Design the bolt that ties a cam lever to the moving jaw of a rail clamp and also keys the clamp against recoil. All distances run from the axis of the lever's pin, a hardened 2 mm dowel, pressed in, which crosses a 4.6 mm wide slot in the lever.

- Base: a 4.6 mm hole from 10.3 mm on.
- Rail: a slot 5.23 mm wide, crossed from 16 to 32 mm.
- Jaw: a 5 mm hole from 33.2 to 37.5 mm.
- Disc springs with 4.2 mm bores: up to 44.2 mm.
- M4 lock nut, 5 mm high: behind the discs.

The pull reaches 820 N. Recoil presses 2,750 N sideways where the bolt lies half in the rail's slot and half in the base. The lever leaves 4 mm free beyond the pin. It works outdoors, and 6,000 are made yearly.

The bolt is a plain turned pin of 42CrMo4, 4.5 mm thick: it slides in the base's 4.6 mm hole and drops into the rail's slot with room to spare. Pressed between slot and base it shears lengthwise, 2,750 N over 16 × 4.5 mm, or 38 MPa.

It needs no larger head, since the lever's slot takes the full diameter. The eye for the dowel, 2.6 mm from the rounded end, is drilled 1.9 mm and reamed to 1.98 mm, a press fit; a drill alone can cut wider than the dowel and leave it loose. The section left beside it is about 7.3 mm², so 820 N makes 112 MPa.

At 38 mm from that end the bolt steps down to 4 mm, inside the jaw's hole and ahead of the discs, which then slide on freely. The M4 thread covers the last 8 mm; its stress area of 8.8 mm² carries 93 MPa. With 53 mm in all, 1.2 mm shows beyond the nut. None of these stresses calls for hardening, so the bolt is only turned, drilled, reamed and blackened.

CAD program (FreeCAD, mm):

```python
"""Cross bolt. Z runs from its rounded end; the axis of the lever's pin, the brief's datum, crosses at z = 2.6."""

import math

import FreeCAD as App
import Part
from FreeCAD import Vector

PIN_HOLE = 1.98
BOLT_D = 4.5
BOLT_NOSE = 1.2
BOLT_EYE = 2.6
BOLT_L = 53

# The half section that revolves about Z into the turned bolt
nose_start = Vector(BOLT_D / 2 - BOLT_NOSE, 0, 0)
nose_mid = Vector(
    BOLT_D / 2 - BOLT_NOSE + BOLT_NOSE * math.sin(math.pi / 4),
    0,
    BOLT_NOSE - BOLT_NOSE * math.cos(math.pi / 4),
)
nose_end = Vector(BOLT_D / 2, 0, BOLT_NOSE)
nose = Part.Arc(nose_start, nose_mid, nose_end).toShape()
outline = Part.makePolygon([
    nose_end,
    Vector(BOLT_D / 2, 0, BOLT_L - 15),
    Vector(4 / 2, 0, BOLT_L - 14.5),
    Vector(4 / 2, 0, BOLT_L - 0.5),
    Vector(3 / 2, 0, BOLT_L),
    Vector(0, 0, BOLT_L),
    Vector(0, 0, 0),
    nose_start,
])
section = Part.Face(Part.Wire([nose] + outline.Edges))
bolt = section.revolve(Vector(0, 0, 0), Vector(0, 0, 1), 360)

eye = Vector(0, 0, BOLT_EYE)
pin_hole = [
    Part.makeCylinder(PIN_HOLE / 2, BOLT_D, eye, Vector(0, side, 0))
    for side in (-1, 1)
]

result = bolt.cut(pin_hole)
Part.show(result)
```
